Six jaws in a spindle nose pull an HSK 40 holder in with up to 10 kN together, about 1.7 kN each, and let it go at every tool change. Behind the nose face, the hollow shank has a 25.5 mm undercut whose 30 degree shoulder runs down to a 21 mm bore at about 12 mm; a draw cone with a 10 degree face, 16.8 mm across at 6.5 mm when fully back, spreads the jaws, and its 11 mm stem lets them close. At the rear they hook behind a 15 mm collar with 0.5 mm edge chamfers, whose back face is at 42 mm, in an 11 mm neck 4.3 mm wide with a 0.7 mm root radius, inside bores of 23 and 22.8 mm; a spacer's 2.7 mm fingers stand between them from 40 to 46.3 mm and keep them evenly spaced; a garter spring of 1.5 mm cord closes them, coolant gets in, and 1,800 are needed yearly.

Each jaw is a lever without a pin: it rocks on its rear hook, and its head spreads behind the holder's shoulder. Spread, the heads measure 24.6 mm across. Rocked in by 4.3 degrees they measure 20.4 mm and pass the 21 mm bore. The tips come in 2.7 mm, so 3 mm gaps keep them apart.

The head's rear face slopes 30 degrees to match the shoulder. Inside, only a 2 mm land rides on the cone.

The foot bears on a strip about 0.75 by 3.9 mm, so 1,670 N gives 570 MPa on average. That calls for 42CrMo4 at 52 HRC. A 0.8 mm radius eases the foot's root, which is estimated near 800 MPa and needs a fatigue test. A 0.6 mm chamfer clears the radius in the neck.

All six are turned as one ring, slit with a 3 mm saw, hardened, ground together and only then parted, so their hooks share one height.

The model, in CadQuery:

```python
"""Jaw.  Its hook meets the 30 degree shoulder in the hollow shank (ISO 12164-1) 2 mm before the cone's stop."""

import cadquery as cq
from math import cos, radians, sin, tan


def polar(r, angle):
    return r * cos(radians(angle)), r * sin(radians(angle))


BUSH_Z = 38
BUSH_SEAT_Z = 52
PIVOT_Z = 42
NECK_D = 11
NECK_W = 4.3
JAWS = 6
JAW_GAP = 3
JAW_D = 20.8
JAW_HEAD_D = 24.6
JAW_BACK_D = 22.4
JAW_TIP_Z = 6.5
JAW_BACK_Z = 22
JAW_LAND, JAW_WAIST_D, JAW_WAIST_Z, JAW_BORE, JAW_ROOT = 2.5, 12.5, BUSH_Z - 0.5, 15.8, 0.8
FOOT_EDGE = 0.6
FOOT_BORE = NECK_D + 0.3
HOOK_Z, HOOK_ANGLE, GARTER_Z, GARTER_CORD = 11.2, 30, 33, 1.5
CONE_JAW_D = 16.8
CLAMP_ANGLE = 10


def section(outside, inside):
    """Half section of a round piece from its outside and inside, each as (diameter, height), rising."""
    return cq.Workplane("XZ").polyline([(d / 2, z) for d, z in [*outside, *reversed(inside)]]).close()


CROWN_Z = PIVOT_Z + NECK_W


def on_cone(z):
    """A point of the draw cone's clamping face."""
    return CONE_JAW_D - 2 * (z - JAW_TIP_Z) * tan(radians(CLAMP_ANGLE)), z


JAW_END_Z = CROWN_Z - 0.4
JAW_OUT = [(JAW_HEAD_D - 3, JAW_TIP_Z), (JAW_HEAD_D, JAW_TIP_Z + 2), (JAW_HEAD_D, HOOK_Z),
           (JAW_D, HOOK_Z + (JAW_HEAD_D - JAW_D) / 2 * tan(radians(HOOK_ANGLE))), (JAW_D, JAW_BACK_Z),
           (JAW_BACK_D, JAW_BACK_Z + 2), (JAW_BACK_D, PIVOT_Z + 1), (JAW_BACK_D - 0.8, JAW_END_Z)]
JAW_IN = [(CONE_JAW_D + 0.5, JAW_TIP_Z), on_cone(JAW_TIP_Z + 0.5), on_cone(JAW_TIP_Z + JAW_LAND), (JAW_WAIST_D, JAW_WAIST_Z),
          (JAW_BORE, JAW_WAIST_Z), (JAW_BORE, PIVOT_Z), (FOOT_BORE + 2 * FOOT_EDGE, PIVOT_Z), (FOOT_BORE, PIVOT_Z + FOOT_EDGE), (FOOT_BORE, JAW_END_Z)]
GARTER_W = GARTER_CORD + 0.5


def sector(gap):
    """One jaw's share of the ring, less the gaps."""
    tip = gap / 2 / sin(radians(180 / JAWS))
    return [(tip, 0), *[(tip + x, y) for x, y in (polar(JAW_HEAD_D, -180 / JAWS), polar(JAW_HEAD_D, 180 / JAWS))]]


ring = (
    section(JAW_OUT, JAW_IN)
    .revolve(360, (0, 0, 0), (0, 1, 0))
    .edges("%CIRCLE")
    .filter(lambda e: abs(e.Center().z - PIVOT_Z) < 1e-4 and abs(e.radius() - JAW_BORE / 2) < 1e-4)
    .fillet(JAW_ROOT)
)

garter_groove = (
    cq.Workplane("XY", origin=(0, 0, GARTER_Z - GARTER_W / 2))
    .circle((JAW_BACK_D + 1) / 2)
    .circle(JAW_BACK_D / 2 - GARTER_CORD)
    .extrude(GARTER_W)
)

share = cq.Workplane("XY").polyline(sector(JAW_GAP)).close().extrude(BUSH_SEAT_Z)

result = ring.cut(garter_groove).intersect(share)
```
